Job: close the back of the cover over the tilt motor of a welding positioner. Spatter, grinding dust and knocks come from outside; there is no other load.

Lengths are from the frame's end face, heights from the floor. The cover's wall is 2 mm mild steel, bent over like an arch. Inside, it has a radius of 93 mm about an axis 372 mm up. Below that its sides lean out by 5°, to 122.6 mm from the centre at its lower edge, 38 mm up. The wall's rear edge rises 100 mm from the frame to a height of 188 mm, slopes out to 305 mm at a height of 272 mm, and rises again to the crown.

The motor ends 164 mm from the frame, and its plugs hang down to a height of 281 mm. Their cables come up from below and need room to bend. The cover's bottom stays open. We need 300 a year.

One strip of 2 mm DC01 closes all three stretches of the wall's edge. Two bends of about 68° make it, so there are no seams across the back where spatter and dust could enter. The thickness matches the wall, which suits a TIG seam between them.

The blank is laser cut to the arch, 0.05 mm smaller than the wall's inside on each flank, so the seam has almost no gap to fill. Cutting and bending vary by more than that, so the strip won't always slip in freely: the wall, which is open below and springy, is spread or clamped to fit it before the seam is tacked. Its outer face lies flush with the wall's rear edge.

Both bends have a 4 mm inside radius. At the upper one the outside is rounded to 6 mm while the wall's corner is sharp, so the corner stands about 1 mm proud and is dressed with the weld.

Under the encoder plug, 146 mm from the frame, the slope leaves about 70 mm for the cable's bend. The strip is powder coated together with the wall once they are welded.

The part in CadQuery (millimetres):

```python
"""Left hood end. Y is the height from the floor, Z the length from the frame's end face."""

import math
import cadquery as cq

TILT_Z = 372
FRAME_LEAN = 5
ARCH_R = 122
HOOD_T = 2
HOOD_INSET = 27
HOOD_BOTTOM = 38
LEFT_HOOD_L = 305
LEFT_HOOD_LOW = 100
HOOD_SLOPE = (272, 188)


def arch_half(z, inset=0):
    """Half the width of the positioner's uprights at this height."""
    return (ARCH_R - inset) / math.cos(math.radians(FRAME_LEAN)) + (TILT_Z - z) * math.tan(math.radians(FRAME_LEAN))


def arch(inset, foot, length):
    """An upright from the end: up one sloping side, round the tilt axis and down the other."""
    half = arch_half(foot, inset)
    r = ARCH_R - inset
    x = r * math.cos(math.radians(FRAME_LEAN))
    y = TILT_Z + r * math.sin(math.radians(FRAME_LEAN))
    return (
        cq.Workplane("XY")
        .moveTo(-half, foot)
        .lineTo(half, foot)
        .lineTo(x, y)
        .threePointArc((0, TILT_Z + r), (-x, y))
        .close()
        .extrude(length)
    )


def bend(z, y):
    """The edge across the hood at this length and height."""
    return cq.selectors.NearestToPointSelector((0, y, z))


HOOD_BACK = [(LEFT_HOOD_LOW, HOOD_BOTTOM), (LEFT_HOOD_LOW, HOOD_SLOPE[1]), (LEFT_HOOD_L, HOOD_SLOPE[0]), (LEFT_HOOD_L, 600)]

# the sheet's other side has its corners this much higher
slope = math.atan2(HOOD_SLOPE[0] - HOOD_SLOPE[1], LEFT_HOOD_L - LEFT_HOOD_LOW)
rise = HOOD_T * math.tan((math.pi / 2 - slope) / 2)
low, high = HOOD_BACK[1:3]
low_outer = (low[0] - HOOD_T, low[1] + rise)
high_outer = (high[0] - HOOD_T, high[1] + rise)

# sketched in the hood's length and height
hood = (
    cq.Workplane("ZY")
    .polyline(HOOD_BACK + [(LEFT_HOOD_L - HOOD_T, 600), high_outer, low_outer, (LEFT_HOOD_LOW - HOOD_T, HOOD_BOTTOM)])
    .close()
    .extrude(200, both=True)
    .edges(bend(*low) + bend(*high_outer))
    .fillet(4)
    .edges(bend(*low_outer) + bend(*high))
    .fillet(4 + HOOD_T)
)

result = hood.intersect(arch(HOOD_INSET + HOOD_T + 0.05, 0, LEFT_HOOD_L + 1))
```
